A platform hatch leaf of 5 mm mesh plate is too limp on its own. Two ribs under it, 230 mm apart, should stiffen it from hinge side to front.

The leaf rests on frame edges 520 mm apart, and the ribs hang in that opening; they must not touch the frame when the leaf drops shut, and the hinges have about half a millimetre of play. A person of 1,500 N may step in the middle, right above one rib.

When the leaf stands open, its underside faces the climber, who passes close by with harness, lanyards and tool bag. Nothing may hook them. The leaf is lifted by hand, so weight counts. The ribs are welded on and galvanised with the leaf. 120 a year.

The rib runs in the climbing direction, so on the open leaf it stands upright and a lanyard slides along it. Its ends would still be hooks if they were square. I taper them from 25 mm deep to 8 over the outer thirds.

Strength sets the middle. One rib under the whole 1,500 N sees 1,500 × 520 / 4 = 195 N m. A section of 25 × 8 has 833 mm³, which alone would be at 234 MPa, right at the yield of S235. The leaf welded on top works with it as a flange, so the real stress is lower. Under that load the moment in the tapers falls faster than the depth, and the rib alone stays below 200 MPa there. A step right over a taper needs the leaf's help, and is to be load-tested.

It is 500 mm long, which leaves 10 mm to the frame at each end. Flat bar would need two slanting cuts, so I laser-cut the shape from 8 mm plate. It weighs 0.6 kg.

The model, in OpenSCAD:

```openscad
// Deck trapdoor rib.

$fn = 96;

RIB_PLAY = 10;
DECK_RIB_H = 25;
DECK_RIB_T = 8;
DECK_BACK = -910;
BEAM_W = 40;
HEADER_X = -330;
DECK_RIB_L = HEADER_X - DECK_BACK - 1.5 * BEAM_W - 2 * RIB_PLAY;

half = [
    [DECK_RIB_L / 6, -DECK_RIB_H],
    [DECK_RIB_L / 2, -DECK_RIB_T],
    [DECK_RIB_L / 2, 0]
];

module rib() {
    linear_extrude(height = DECK_RIB_T)
        polygon(concat(half, [for (i = [len(half) - 1 : -1 : 0]) [-half[i][0], half[i][1]]]));
}

rib();
```
